- Hood over the left air vent of a spraying drone. It shields the vent from direct spray, lets warm air out, and holds down the white lid beneath, which foam pushes upward.
- Datum: drone's centre line at ground level; x left, y aft, z up.
- The lid is a dome with its top at (0, -1.5, 666), radius 2600 across and 1150 fore and aft, tipped 2.5° up toward the tail.
- The vent in it has corners (128, -36), (178, -50), (214, 40), (160, 54). A water-repellent membrane lies under it.
- Frame below: flat at z 650, with M4 threads at (122, -74) and (170, 74). The lid has a 13.3 mm hole over each, and is to be located by this part.
- Sun, pesticide, daily hose-down.
- 300 a year.

The part needs a close fit on a curved lid, deep screw wells and slots, so I mould it in ASA, which stands the sun. The mould parts along the lid's surface.

It is a hump about 350 by 125 mm with a 1.6 mm wall, rising 16 mm above the lid at its middle. Its rim stands 0.3 mm off the dome, so the foam can lift the lid no further than that.

Two hollow bosses go through the lid's holes and stand on the frame. The screws therefore clamp the hood to metal and never squeeze the lid. At the lid the front boss is about 12.7 mm thick and the rear one 12.8 mm, 0.3 and 0.2 mm free all round, which locates it. The screw head bears, through a washer, on 2.4 mm of plastic at the bottom of an 8.4 mm well.

Air leaves by three slots, 3.4 by 46 mm, at the rear end, well behind the vent. That is only about 4.6 cm², so cooling has to be tested.

Hose water runs down the lid and under the rim, and the 0.2 to 0.3 mm gap round each boss would let it into the drone. I therefore ask the lid's designer for a closed-cell EPDM foam ring, 11 mm bore, 24 mm outside and 3 mm thick, glued under the lid round each hole. It overlaps the boss by 0.8 to 0.9 mm all round, and so grips it. Each boss narrows to 10.4 mm at its foot, to enter the ring without tearing it or pushing it off.

Water also stands in the wells, which can't drain, and would seep past the screws. A nylon sealing washer, 4.3 x 8 x 1 mm, therefore goes under each screw head.

The part in CadQuery (millimetres):

```python
"""Hood over the left air vent. The code calls it the intake cover, and the lid beneath it the top cover."""

import math
import cadquery as cq

SIDES = (1, -1)
inside_r = 1.2  # where the walls of a moulding meet inside: half the wall or more
cover_z, cover_rake, cover_crown, crown_rx, crown_ry = 631, 2.5, 35, 2600, 1150
hatch_plan = [(33, -154, 6), (121, -190, 8), (192, -70, 60), (268, 102, 14), (250, 142, 14), (159, 176, 12)]
hatch_mid, hatch_rise, hatch_r, hatch_wall, hatch_heading = (150, -8), 16, 850, 1.6, 67
hatch_screws, hatch_gap = [(122, -74), (170, 74)], 0.3
hatch_dish, hatch_seam, hatch_grip = (83, 30, 52, 3), 36, (42, 40)  # the dish's place along the cover, its length, width and depth; the place of a groove across it; the size of a shallow recess in each long edge, both 0.5 deep
frame_top = 649
lattice_t = 1
seal_bore = 11  # of the foam ring under the lid that grips each boss


def oblong(w, h, r, x=0, y=0):
    return [(x + i * w / 2, y + j * h / 2, r) for i, j in ((-1, -1), (1, -1), (1, 1), (-1, 1))]


def outline(points, z, inset=0, least=0.4):
    """A wire at height z round corners (x, y, radius), its sides moved in by inset. No radius shrinks below least."""
    corners = [cq.Vector(x, y, z) for x, y, _ in points]
    ways = [(b - a).normalized() for a, b in zip(corners, corners[1:] + corners[:1])]
    arcs = []
    for k, (corner, after) in enumerate(zip(corners, ways)):
        before = ways[k - 1]
        corner = corner + (after - before) * (inset / before.cross(after).z)
        r = max(points[k][2] - inset, least)
        half = math.acos(before.dot(after)) / 2
        arcs.append((
            corner - before * (r * math.tan(half)),
            corner + (after - before).normalized() * (r / math.cos(half) - r),
            corner + after * (r * math.tan(half)),
        ))
    edges = []
    for arc, following in zip(arcs, arcs[1:] + arcs[:1]):
        edges += [cq.Edge.makeThreePointArc(*arc), cq.Edge.makeLine(arc[2], following[0])]
    return cq.Wire.assembleEdges(edges)


def stack(points, *levels):
    """A drafted solid: the outline at each (height, inset)."""
    return cq.Solid.makeLoft([outline(points, z, inset) for z, inset in levels], True)


def peg(x, y, z0, d0, z1, d1):
    return cq.Solid.makeCone(d0 / 2, d1 / 2, z1 - z0, cq.Vector(x, y, z0), cq.Vector(0, 0, 1))


def post(x, y, z0, z1, d):
    return cq.Solid.makeCylinder(d / 2, z1 - z0, cq.Vector(x, y, z0), cq.Vector(0, 0, 1))


def spot(place, *xyz):
    return cq.Vector(*(place * cq.Location(xyz)).toTuple()[0])


cover_place = cq.Location((0, 0, cover_z), (1, 0, 0), cover_rake)


def crown(inset=0):
    """All that lies under the top cover's crown."""
    top, r, reach = cover_crown - inset, crown_ry - inset, 320
    low = top - reach * reach / (2 * r)
    axis_z = cover_crown - crown_rx
    dome = (
        cq.Workplane("YZ")
        .bezier([(-reach, low), (0, 2 * top - low), (reach, low)])
        .lineTo(reach, -80)
        .lineTo(-reach, -80)
        .close()
        .revolve(18, (0, axis_z, 0), (1, axis_z, 0))
        .rotate((0, 0, axis_z), (0, 1, axis_z), -9)
    )
    return dome.val().moved(cover_place)


def crown_z(x, y):
    return cover_crown - x * x / (2 * crown_rx) - y * y / (2 * crown_ry)


def make_hatch_place():
    """Square to the crown at the middle of an intake cover, with x along it."""
    x, y = hatch_mid
    normal = cq.Vector(x / crown_rx, y / crown_ry, 1).normalized()
    heading = math.radians(hatch_heading)
    along = cq.Vector(math.cos(heading), math.sin(heading), 0)
    plane = cq.Plane(cq.Vector(x, y, crown_z(x, y)), along - normal * along.dot(normal), normal)
    return cover_place * cq.Location(plane)


hatch_place = make_hatch_place()
dome_mid = spot(hatch_place, 0, 0, hatch_rise - hatch_r)
dish_place = (
    hatch_place
    * cq.Location((0, 0, hatch_rise - hatch_r))
    * cq.Location((0, 0, 0), (0, 1, 0), math.degrees(hatch_dish[0] / hatch_r))
    * cq.Location((0, 0, hatch_r))
)
dish_mid = spot(dish_place, 0, 0, 0)


def hatch_dome(inset=0):
    r, reach, mid_z = hatch_r - inset, 260, hatch_rise - hatch_r
    arc = math.asin(reach / r)
    dome = (
        cq.Workplane("XZ")
        .moveTo(0, mid_z + r)
        .threePointArc(
            (r * math.sin(arc / 2), mid_z + r * math.cos(arc / 2)),
            (reach, mid_z + r * math.cos(arc)),
        )
        .lineTo(reach, -70)
        .lineTo(0, -70)
        .close()
        .revolve(360, (0, 0, 0), (0, 1, 0))
    )
    return dome.val().moved(hatch_place)


def hatch_body(inset=0):
    hump = stack(hatch_plan, (8, inset - 3), (56, inset + 9)).moved(cover_place)
    return cq.Workplane(obj=hump).intersect(hatch_dome(inset))


def hatch_room():
    return hatch_body(hatch_wall).faces("%SPHERE").edges().fillet(inside_r)


hatch_seat = frame_top + lattice_t + 2.4  # a nylon sealing washer lies here, under the screw's head


def hatch_well(x, y, grow=0):
    return peg(x, y, hatch_seat - grow * 1.2, 8.4 + 2 * grow, 700, 10.4 + 2 * grow)


def seal_lead(x, y):
    """What is cut off round a boss's foot, at 45 degrees, so that it enters the foam ring."""
    r, foot = seal_bore / 2 - 0.3, frame_top + lattice_t
    return (
        cq.Workplane("XZ")
        .polyline([(r - 1, foot - 1), (r + 2, foot - 1), (r + 2, foot + 2)])
        .close()
        .revolve(360, (0, 0, 0), (0, 1, 0))
        .translate((x, y, 0))
    )


def hatch_hollow(grow=0):
    """The dish round the rear screw."""
    _, length, width, depth = hatch_dish
    dish = stack(oblong(length, width, 13), (-depth - grow, depth - grow / 2), (2, -2 - 1.5 * grow))
    return cq.Workplane(obj=dish).faces("<Z").edges().fillet(inside_r).val().moved(dish_place)


def round_dish(edge):
    """Whether an edge is where the dish's underside meets the inside of the dome."""
    ends = (edge.startPoint(), edge.endPoint())
    return (edge.Center() - dish_mid).Length < 35 and all(
        abs((p - dome_mid).Length - (hatch_r - hatch_wall)) < 0.01 for p in ends
    )


def make_intake_cover():
    hatch = hatch_body().cut(hatch_room()).cut(crown(-hatch_gap))
    hatch = hatch.union(cq.Workplane(obj=hatch_hollow(hatch_wall)).intersect(hatch_dome(hatch_wall / 2)))
    hatch = hatch.edges().filter(round_dish).fillet(inside_r)
    for x, y in hatch_screws:
        hatch = hatch.union(cq.Workplane(obj=hatch_well(x, y, 2)).intersect(hatch_dome(hatch_wall / 3)))
        # the ring where the boss leaves the cover, above the boss's foot
        ring = cq.selectors.BoxSelector((x - 8, y - 8, hatch_seat), (x + 8, y + 8, 700), boundingbox=True)
        hatch = hatch.edges(ring).fillet(inside_r)
        hatch = hatch.cut(hatch_well(x, y)).cut(post(x, y, frame_top - 1, hatch_seat + 1, 4.5))
    hatch = hatch.cut(hatch_hollow())
    for x, y in hatch_screws:
        hatch = hatch.cut(seal_lead(x, y))
    for plan in (oblong(3, 200, 0.5, hatch_seam), *[oblong(*hatch_grip, 5, 0, s * 62) for s in SIDES]):
        recess = stack(plan, (0, 1), (20, 0)).moved(hatch_place)
        hatch = hatch.cut(cq.Workplane(obj=recess).cut(hatch_dome(0.5)))
    for along in (118, 126, 134):  # air slots, cut straight down
        at = spot(hatch_place, along, 0, 0)
        slot = stack(oblong(3.4, 46, 1.6), (640, 0), (700, 0))
        hatch = hatch.cut(slot.moved(cq.Location((at.x, at.y, 0), (0, 0, 1), hatch_heading)))
    return hatch


result = make_intake_cover()
```
